A chuck spins wafers at 2,500 rpm on four flat PEEK arms. A tall post stands on each arm and leans outward at speed, which would shift the wafer's seat. A weight under the arm is to bend it back.

Distances are from the spin axis and from the arm's underside.
- The weight must give 9 N m about the arm's mid-plane, 8 above the underside, at full speed.
- The arm is 22 wide. Two M4 screws come up from below at radius 90, 13 apart across the arm, and go on into the post.
- A shoulder 3 deep faces inward at radius 97.5, to take the outward pull.
- Splashed with water, dilute ammonia and isopropanol.
- Four to a chuck, alike in mass; 100 a year.

The pull grows with mass and the moment also with depth, so a dense block that hangs low does best. In 316L it needs a height of 28; in PEEK, like the arm, it would have to be nearly 80. Stainless also withstands the liquids.

The block is 15 x 22 x 28, less two 4.5 holes: 67 g. At 262 rad/s and radius 90 it pulls with 0.067 × 262² × 0.09 = 410 N. Its centre is 14 below the arm, 22 from the mid-plane, so the moment is 9.1 N m.

The 15 mm length is not free: with the screws in its middle, the outer face lands on the shoulder at 97.5. That face, 22 x 3, bears the pull at about 6 MPa and spares the screws the shear. They still keep the block from tipping: 410 N, 12.5 below the middle of that face, against a lever of 7.5 from the screws to the block's edge, puts about 340 N in each, which an M4 bears easily. Sawn flat bar with two drilled holes repeats closely in mass.

The part in CadQuery (millimetres):

```python
"""Counterweight. Hangs under an arm; it curls the arm up as far as the post leans out, so that the wafer's seat keeps its radius at speed.
Origin on the arm's underside at radius 90, midway between the screws; x runs along the arm, z up."""

import cadquery as cq

CLEAR = {3: 3.4, 4: 4.5, 5: 5.5, 6: 6.6, 8: 9, 10: 11, 12: 12.5, 16: 16.5, 22: 22.3}  # holes for screws and panel threads
SPIN_ARM_W = 22
SUPPORT_SCREW_Y = 6.5
COUNTERWEIGHT = (15, SPIN_ARM_W, 28)  # along the arm, across it, and high

weight = (
    cq.Workplane("XY")
    .rect(COUNTERWEIGHT[0], COUNTERWEIGHT[1])
    .extrude(-COUNTERWEIGHT[2])
    .pushPoints([(0, -SUPPORT_SCREW_Y), (0, SUPPORT_SCREW_Y)])
    .hole(CLEAR[4])
)

result = weight
```
